- Job: cover the motor of a spinning-disc sprayer and join the sprayer to the tube it hangs from.
- Datum: the lower rim, on the motor's axis; z up.
- Below: a metal collar closes the rim. Its spigot is 41.7 mm across and 7 mm high, with M3 threads in its side at z 3.7, at 50° and 230° from +x.
- Inside: the motor, 36 mm across, reaches z 45. Its cables go up into the hanging tube.
- Above: the tube is 28 mm outside, ends at z 60, and is crossed by an M4 bolt along y at z 72.
- Beside: a valve on the +x side leaves 24 mm from the axis.
- The sprayer's 0.5 kg hangs on this part at up to 4 g.
- Farm chemicals and washing; 2,000 a year.

The load is only 20 N, and the part is wet with chemicals all season, so I mould it in glass-filled nylon in one piece: a barrel below, a cone, and a socket for the tube above.

The barrel is 47 mm outside. That leaves half a millimetre to the valve, and with a 2.5 mm wall its 42 mm bore slides over the collar's spigot and clears the motor by at least 2.5 mm all round. The room inside ends at z 57.5, and a 2.5 mm floor carries the tube's end at z 60. An 18 mm hole in that floor lets the cables through.

The socket is 22 mm deep and 28.25 mm in bore, so the bolt at z 72 crosses it near the middle. Walls taper 0.6° from the rim upward, and the mould parts at the rim. The three cross holes are drilled afterwards, which saves slides in the mould.

CAD program (CadQuery, mm):

```python
"""Atomizer housing."""

from math import cos, radians, sin, tan
import cadquery as cq

CLEARANCE = {3: 3.4, 4: 4.5, 5: 5.5, 6: 6.6}
STEM_D = 28
STEM_PLAY = 0.25
HOUSING_D, HOUSING_WALL, HOUSING_H, HOUSING_FLOOR, HOUSING_TOP, HOUSING_BOLT = 47, 2.5, 50, 60, 82, 72
COLLAR_SCREW_Z = 3.7
COLLAR_SCREW_ANGLES = (50, 230)


def polar(radius, angle):
    return radius * cos(radians(angle)), radius * sin(radians(angle))


def housing_radius(z):
    """Outside radius of the barrel, or above the floor of the stem's socket."""
    return (HOUSING_D / 2 if z < HOUSING_FLOOR else STEM_D / 2 + 3.9) - z * tan(radians(0.6))


def housing_moulding():
    socket_r = (STEM_D + STEM_PLAY) / 2
    outside = [(housing_radius(z), z) for z in (0, HOUSING_H, HOUSING_FLOOR, HOUSING_TOP)]
    socket = [
        (socket_r + (HOUSING_TOP - HOUSING_FLOOR) * tan(radians(0.55)), HOUSING_TOP),
        (socket_r, HOUSING_FLOOR),
        (9, HOUSING_FLOOR),
    ]
    room = [
        (9, HOUSING_FLOOR - HOUSING_WALL),
        (STEM_D / 2 + 1.5, HOUSING_FLOOR - HOUSING_WALL),
        *((housing_radius(z) - HOUSING_WALL, z) for z in (HOUSING_H - 1, 0)),
    ]
    return (
        cq.Workplane("XZ")
        .polyline(outside + socket + room)
        .close()
        .revolve(360, (0, 0), (0, 1))
    )


def make_atomizer_housing():
    bolt = (
        cq.Workplane("XZ", origin=(0, 0, HOUSING_BOLT))
        .circle(CLEARANCE[4] / 2)
        .extrude(HOUSING_D / 2, both=True)
    )
    housing = housing_moulding().cut(bolt)
    for angle in COLLAR_SCREW_ANGLES:
        plane = cq.Plane(origin=(0, 0, COLLAR_SCREW_Z), xDir=(0, 0, 1), normal=(*polar(1, angle), 0))
        housing = housing.cut(cq.Workplane(plane).circle(CLEARANCE[3] / 2).extrude(HOUSING_D))
    return housing


result = make_atomizer_housing()
```
